The robot's rear lamp block hangs between two upright cheeks of anodised 3 mm aluminium sheet. An M6 × 20 screw on each side is both its pivot and its clamp: slacken, tilt the block, tighten. Users do this often, outdoors.

Your part goes between screw head and cheek. The head is 10.5 mm across, the cheek's hole 6.6 mm, and the screw draws up with about 3 kN. It must not dig into the sheet or seize to the stainless screw. Behind the cheek the thread is 14 mm deep and open at its inner end, from which the screw must not emerge.

Two a robot, 50 a year.

Alone, the screw's head would press on about 52 mm² of soft sheet, 57 MPa at 3 kN, and scrape it at each adjustment. A washer 22 mm across spreads this over some 300 mm², or 10 MPa.

Its thickness follows from the screw. Of 20 mm, the cheek takes 3 and the thread 14, so at least 3 mm must be filled. At 4 mm the screw ends 1 mm inside the thread, and the washer is stiff enough to carry the load out to its rim.

Brass doesn't gall against stainless steel and doesn't rust in the rain. C360 also turns cleanly. But wet brass corrodes aluminium wherever the anodising is worn through, and each adjustment rubs it. The face toward the cheek therefore needs a smear of waterproof grease at assembly, renewed every year with the washer off, as it hides the worn spot. The piece comes from the bar in two chuckings, with a 6.6 mm bore for the screw and all edges broken by 0.5 mm, so that it can't cut into the anodised face.

The part in build123d (millimetres):

```python
"""Brass washer."""

from build123d import *

CLEAR = {3: 3.4, 4: 4.5, 5: 5.5, 6: 6.6, 8: 9, 10: 11}  # ISO 273 medium clearance holes
LEAD_IN = 0.5
BRASS_D, BRASS_T = 22, 4


def outline(plane, points, radius=0):
    with BuildSketch(plane) as sketch:
        Polygon(*points, align=None)
        if radius:
            fillet(sketch.vertices(), radius)
    return sketch.sketch


def turned(profile, axis=Axis.Z, mode=Mode.ADD):
    """Revolves a profile of (radius, place along the axis)."""
    sketch = outline(Plane.XZ, profile) if axis == Axis.Z else outline(Plane.XY, [(x, r) for r, x in profile])
    revolve(sketch, axis, mode=mode)


def ring(outside, inside, z0, z1, c=0.3):
    """The profile of a sleeve with broken edges."""
    r, R = inside / 2, outside / 2
    return [(r + c, z0), (R - c, z0), (R, z0 + c), (R, z1 - c), (R - c, z1), (r + c, z1), (r, z1 - c), (r, z0 + c)]


with BuildPart() as part:
    turned(ring(BRASS_D, CLEAR[6], 0, BRASS_T, LEAD_IN))

result = part.part
```
